Background: under the front bumper of a tow tractor a rubber flap keeps toes away from the wheel. Something firm must hold it and lower the bumper's edge. Measures are in mm: y back from the bumper's face, z from the floor.

Requirements:
- Hang from a steel shelf whose underside is at z 80 and whose front edge is at y 5.
- Leave the removable face sheet free; its inner side is at y 5 and its lower edge at z 71.
- Hold the flap, 320 wide and 5 thick, with its front at y 15 and its top edge at z 77. Its four holes lie 45 and 135 either side of the centreline at z 67, and its M6 × 12 screws come from behind through a 1.6 washer.
- Stay at least 55 above the floor.
- Withstand the tractor's full push, 3.5 kN, against an obstacle 100 wide.
- 150 a year.

A straight strip on edge is enough, and it needs no fold. It is 396 mm long, 23 mm high and 8 mm thick, in S235, welded along the shelf's underside. It stands from y 7 to 15, so the face sheet comes off past it with 2 mm to spare and the flap lies flat against its back.

The worst push comes at the lower edge, 23 mm below the weld: 3,500 × 23 = 80 Nm. Taken by 100 mm of length alone, that gives 75 MPa in 8 mm plate.

A square upper edge would leave the weld no room: a 4 mm fillet would stand 2 mm into the face sheet in front, and 1 mm into the flap behind. So the upper front edge is bevelled by 6 mm at 45 degrees; the weld fills the bevel, is ground flush, and none is laid behind. The push pulls on this weld. As it cools it may lift the strip's back edge off the shelf, so its 6 mm must do alone: 6 × 80,500 / (100 × 6²) = 134 MPa, where S235 yields at 235.

The same thickness holds the flap's screws. They reach 5.4 mm into it, so no nuts are needed and nothing stands out in front. The lower edge stands 57 mm above the floor, and its corners are rounded by 3 mm. Laser cutting makes outline and tapping holes together; the bevel is milled afterwards.

The model, in CadQuery:

```python
"""Bumper chin. y = 0 is its back, 15 behind the bumper's face; z is from the floor."""

import cadquery as cq


def both(*spots):
    return [(side * x, y) for x, y in spots for side in SIDES]


SIDES = (1, -1)
GROUND = 57
SHELF_Z = 80
CHIN_HALF = 198
CHIN_T = 8
BEVEL = 6  # the weld fills it and is ground flush
FLAP_SCREWS = both((45, 67), (135, 67))


chin = (
    cq.Workplane("XZ")
    .moveTo(0, (GROUND + SHELF_Z) / 2)
    .rect(2 * CHIN_HALF, SHELF_Z - GROUND)
    .extrude(CHIN_T)
    .edges("|Y and <Z")
    .fillet(3)
    .edges(">Z and <Y")
    .chamfer(BEVEL)  # upper front edge
)
screws = cq.Workplane("XZ").pushPoints(FLAP_SCREWS).circle(6 / 2).extrude(CHIN_T)

result = chin.cut(screws)
```
